A gripper's piston is held on its stem by this bolt, which also has to stop air leaking through the piston's centre. From the seat under its head, the piston gives a 6.6 mm hole through a 2.3 mm web, then the stem's M6 thread, 11.5 mm deep; on the other side a 10 mm bore surrounds the head for 4 mm, and the floor of a 13 mm recess in the cylinder's cap stands 6.1 mm away. The piston pulls on it with 686 N at every return stroke, 60 a minute, and a fitter tightens it from the cap side with a 4 mm hexagon key. Yearly quantity: 3,000.

A standard cap screw has no place for a seal, so the bolt is a special, turned from free-cutting stainless 303 and broached for the key.

The head is 9.9 mm across to fit the 10 mm bore. An O-ring groove 2 mm wide lies 1.2 to 3.2 mm above the seat, inside the 4 mm that the bore covers. With 1.5 mm cord in a 1.2 mm gland the squeeze is about 20%. The head is 5.5 mm high and stays 0.6 mm off the recess floor.

The 12 mm shank puts 9.7 mm into the stem. A 4.7 mm neck, 2 mm long, ends the thread inside the piston's web.

Tightened to 2.5 N·m the bolt clamps with about 2.5 / (0.2 × 0.006) = 2.1 kN, three times the pull, and the neck sees 2,100 / 17.3 = 120 MPa. Thread locker guards it against the cycling.

CAD program (build123d, mm):

```python
"""Piston bolt. Origin under the head; the shank points to -Z."""

from math import radians, tan
from build123d import *

DRILL_POINT = 140
EDGE = 0.3  # broken edge
HEAD_BORE = 10
BOLT_M, BOLT_L, BOLT_HEAD_D, BOLT_HEAD_H = 6, 12, HEAD_BORE - 0.1, 5.5
BOLT_NECK_D, BOLT_NECK_L, BOLT_TIP = 4.7, 2, 0.7
BOLT_GROOVE_Z = 1.2
SOCKET_AF, SOCKET_DEPTH, SOCKET_PILOT_D, SOCKET_DRILLED = 4.02, 2.8, 4.1, 3.3  # for a 4 mm ISO 2936 key
GLAND_W = 2
GLAND_DEPTH = 1.2
BOLT_GROOVE_D = HEAD_BORE - 2 * GLAND_DEPTH


def point_length(d):
    """Height of a drill's point."""
    return d / 2 / tan(radians(DRILL_POINT / 2))


head_r, r, neck_r = BOLT_HEAD_D / 2, BOLT_M / 2, BOLT_NECK_D / 2
pilot_z = BOLT_HEAD_H - SOCKET_DRILLED
with BuildPart() as bolt:
    with BuildSketch(Plane.XZ):
        Polygon((0, -BOLT_L), (r - BOLT_TIP, -BOLT_L), (r, BOLT_TIP - BOLT_L),
                (r, -BOLT_NECK_L), (neck_r, -BOLT_NECK_L), (neck_r, 0), (head_r - EDGE, 0), (head_r, EDGE),
                (head_r, BOLT_GROOVE_Z), (BOLT_GROOVE_D / 2, BOLT_GROOVE_Z),
                (BOLT_GROOVE_D / 2, BOLT_GROOVE_Z + GLAND_W), (head_r, BOLT_GROOVE_Z + GLAND_W),
                (head_r, BOLT_HEAD_H - EDGE), (head_r - EDGE, BOLT_HEAD_H),
                (SOCKET_PILOT_D / 2, BOLT_HEAD_H), (SOCKET_PILOT_D / 2, pilot_z),
                (0, pilot_z - point_length(SOCKET_PILOT_D)), align=None)
    revolve(axis=Axis.Z)
    with BuildSketch(Plane.XY.offset(BOLT_HEAD_H)):
        RegularPolygon(SOCKET_AF / 2, 6, major_radius=False)
    extrude(amount=-SOCKET_DEPTH, mode=Mode.SUBTRACT)

result = bolt.part
```
